A palm-sized emergency stop for the top of a robotic mower: struck anywhere, it must open the switch below, and it must take 150 N.

Datum: the switch's axis, with z = 0 on the panel that carries it, in mm. The switch's ring is 29 across and 11.5 high. Its 21 mm plunger stands at z = 15.5 and can sink 4.5; the contacts open after 1.5.

The cover above has a pocket 76 × 94 (x by y) with its floor at z = 27.5 and its edge at 32.5. The floor has a 31 mm hole in the middle and three of 9.4 at x = −18.5, 0 and 18.5, y = 42. At (±22, ±27) are wells of 14.4 bore down to z = 19. Each well's floor is 4 thick, with a hole of 9.4 that flares upward. A spring of 12 outside and 10.4 inside diameter stands in each well, 19 long as fitted, and pushes with 3 N.

Sun and rain. 50,000 a year.

A hand rarely hits the middle, so the button has to work while tilted. Four stems run down through the springs and the wells' floors, and washers screwed under their ends hold the button in. Pressed at its front edge, it rocks on the rear pair. The edge can sink 6.5 mm before it meets the pocket's floor, and the middle then sinks 6.5 × 27 / 70 = 2.5 mm, past the 1.5 that opens the contacts.

A cross of ribs 27 mm wide reaches down to the plunger. After 4 mm it lands on the switch's ring, which takes the 150 N instead of the contacts.

The cap is 68 × 86 mm, with a roof of 3.5 and walls of 2.4, stiffened by ribs from the cross to the rim. Three tabs at its front dip into the cover's holes when it is pressed. It is injection moulded in ASA, which keeps its red in sunlight, in a plain two-plate mould.

The part in CadQuery (millimetres):

```python
"""Stop button, drawn in the mower's place: the brief's datum lies here at x = -82, y = 235, z = 240."""

import math
import cadquery as cq

STOP_X, STOP_Y, STOP_W, STOP_L, STOP_Z, STOP_TOP, STOP_TRAVEL = -82, 235, 68, 86, 274, 281.5, 4
STOP_TABS = (-18.5, 0, 18.5)
STOP_WELL_Z = 259
STOP_ROOF = 3.5
STEM_D = 9.2
STEMS = [(STOP_X + u, STOP_Y + v) for u in (-22, 22) for v in (-27, 27)]  # pressed at one edge, the button rocks on the far pair
LID_TOP_Z = 240
STOP_BEZEL = 11.5
PILOT = {2.2: 1.7, 2.9: 2.3, 3.5: 2.8, 4.2: 3.3}  # holes for thread-forming screws
UP = (0, 0, 1)
DOWN = (0, 0, -1)


def peg(at, d, length, way=UP, draft=0.0):
    """A round feature from at along way, d across at its start; it narrows by the draft."""
    tip = d / 2 - length * math.tan(math.radians(draft))
    return cq.Workplane(obj=cq.Solid.makeCone(d / 2, tip, length, cq.Vector(*at), cq.Vector(*way)))


def stop_prism(more, height, draft):
    """The button's outline, grown by more, drawn up from STOP_Z; it narrows by the draft."""
    outline = cq.Sketch().rect(STOP_W + 2 * more, STOP_L + 2 * more).vertices().fillet(12 + more)
    return (
        cq.Workplane("XY", origin=(STOP_X, STOP_Y, STOP_Z))
        .placeSketch(outline)
        .extrude(height, taper=draft)
    )


def rib(u, v, size_x, size_y, tip):
    """A drafted rib centred at (u, v) from the button's middle, from inside the roof down to the height tip."""
    root = STOP_TOP - 2
    return (
        cq.Workplane("XY", origin=(STOP_X + u, STOP_Y + v, root))
        .rect(size_x, size_y)
        .extrude(root - tip, taper=0.6)
        .mirror("XY", (0, 0, root))
    )


plunger = LID_TOP_Z + STOP_BEZEL + STOP_TRAVEL

button = stop_prism(0, STOP_TOP - STOP_Z, 8).faces(">Z").edges().fillet(3)
button = button.cut(stop_prism(-2.4, STOP_TOP - STOP_Z - STOP_ROOF, 8))

below = stop_prism(0, 5, 1).mirror("XY", (0, 0, STOP_Z))
inside = stop_prism(-1.2, 6, 8)
for u in STOP_TABS:
    at = (STOP_X + u, STOP_Y + STOP_L / 2 - 1, STOP_Z)
    button = button.union(peg(at, 6.6, 5, DOWN, 1).intersect(below))
    button = button.union(peg(at, 6.6, 5.5, UP, -1).intersect(inside))

# stems, the cross that pushes the switch and lands on its bezel, and ribs from there to the rim
for x, y in STEMS:
    button = button.union(peg((x, y, STOP_TOP - 2), STEM_D, STOP_TOP - 2 - STOP_WELL_Z + 4, DOWN, 0.55))
    button = button.union(peg((x, y, STOP_TOP - STOP_ROOF), STEM_D + 1, 1.2, DOWN, 30))
for x, y in STEMS:
    button = button.cut(peg((x, y, STOP_WELL_Z - 4), PILOT[3.5], STOP_TOP - STOP_ROOF - STOP_WELL_Z + 4, UP, 0.52))
for size_x, size_y in ((27, 2.4), (2.4, 27)):
    button = button.union(rib(0, 0, size_x, size_y, plunger))
for u in (-11, 0, 11):
    button = button.union(rib(u, 0, 2, STOP_L - 4, STOP_Z + 0.3))
for v in (-17, 0, 17):
    button = button.union(rib(0, v, STOP_W - 4, 2, STOP_Z + 0.3))

result = button
```
